- Holds one long edge of a removable 3 mm end panel on a cart's body.
- Each half of an end has one along the panel's lower edge, at z 50 above the floor, and one along its upper edge, under an end beam at z 432. The same part should serve all places.
- It runs from a door opening at x 265 to a corner post at x 952, measured from the cart's middle.
- The panel's back face is flat. Its M6 screws sit at z 70 and 412, at x 280, 608.5 and 937, and reach 7 mm behind the panel.
- Knocks: allow 500 N at the middle of the lower one, which is held only at its ends.
- 400 a year.

An angle gives the panel a flat face to screw to, and its second leg stiffens the long lower edge. I take 40 x 40 x 6 mm in S235, sawn to 687 mm. A 500 N knock at mid-span makes 86 N m; with a section modulus of about 2.3 cm³ that is 37 MPa.

The 6 mm leg gives an M6 screw a full diameter of thread, so no nuts are needed behind the panel. The screw line runs along the middle of the 40 mm leg. The three holes are symmetric about the rail's middle, so one part fits top and bottom, left and right. They are tapped after welding, when the rails have settled in place.

The model, in CadQuery:

```python
"""Panel rail, drawn about its own middle, not the cart's: x runs along it, and z = 0 is the face that the panel bears on, with z pointing into the cart.
y = 0 is the outer face of the second leg: y runs up from 50 above the floor on a lower rail, and down from 432 on an upper one."""

import cadquery as cq

WIDTH = 2000
SKIN_T = 3
OVERHANG = 5
FRAME_X = WIDTH / 2 - OVERHANG - SKIN_T
POST = 40
POST_X = FRAME_X - POST
OPENING_X = 265
ANGLE, ANGLE_T = 40, 6
PANEL_SCREW_X = (OPENING_X + 15, (OPENING_X + POST_X) / 2, POST_X - 15)

length = POST_X - OPENING_X
w = ANGLE
h = ANGLE
t = ANGLE_T
d = 6
points = [(x - PANEL_SCREW_X[1], ANGLE / 2) for x in PANEL_SCREW_X]

result = (
    cq.Workplane("YZ")
    .polyline([(0, 0), (w, 0), (w, t), (t, t), (t, h), (0, h)])
    .close()
    .extrude(length / 2, both=True)
    .copyWorkplane(cq.Workplane("XY", origin=(0, 0, t)))
    .pushPoints(points)
    .hole(d)
)
```
